A gas line needs a side connection for its purge valve. The datum is the point where the two axes cross at right angles.

Along the line, 12.7 × 10.2 mm tube ends butt-weld on at 19 mm to either side. On the branch, a 9.53 × 7.7 mm tube butt-welds on at 14 mm. The valve hangs on that branch, and a rough hand on its knob bends the tube with 5 N m. Pressure is 20.7 bar. The gas may be oxygen, and its passages must have no pockets.

We make 1,200 lines a year with one of these in each, and there's no money for forging dies.

Without dies, a 16 mm block milled from drawn 316L flat bar is the simplest start, and the bar's sides stay as the block's sides. The 10.2 mm bore goes straight through and the 7.7 mm branch bore meets it at the centre, so no drilling ends in a pocket.

The stubs have the outside and bore of their tubes, so each weld joins equal walls. They stand out of the block by 11 mm along the line and 6 mm on the branch.

The branch stub is the weakest section. With 5 N m on it the stress is 5,000 / 48.8 = 102 MPa, which annealed 316L carries without yielding. Around the main bore the block keeps 2.9 mm at the flats. Electropolishing finishes the passages.

CAD program (OpenSCAD, mm):

```openscad
// Tee. The run lies along z, the branch along x.

$fn = 96;
eps = 0.01;

TUBE = 12.7;  // 1/2 inch tube
TUBE_BORE = 10.2;
BRANCH = 9.53;  // 3/8 inch tube, which bears a hand's torque on the valve
BRANCH_BORE = 7.7;
FACE_TO_FACE = 317.5;
INLET_X = 64;
TEE_X = -198;
OUTLET_X = INLET_X - FACE_TO_FACE;
BODY = 57;
PORT_AT = BODY / 2 - 1;
END_GLAND_LONG = INLET_X - PORT_AT;
TEE = 16;
TEE_BRANCH = 14;
TEE_ARM = TEE_X - OUTLET_X - END_GLAND_LONG;

module rod(d, z0, z1) {
    translate([0, 0, z0])
        cylinder(d = d, h = z1 - z0);
}

difference() {
    union() {
        cube(TEE, center = true);
        rod(TUBE, -TEE_ARM, TEE_ARM);
        rotate([0, 90, 0])
            rod(BRANCH, 0, TEE_BRANCH);
    }
    rod(TUBE_BORE, -TEE_ARM - eps, TEE_ARM + eps);
    rotate([0, 90, 0])
        rod(BRANCH_BORE, 0, TEE_BRANCH + eps);
}
```
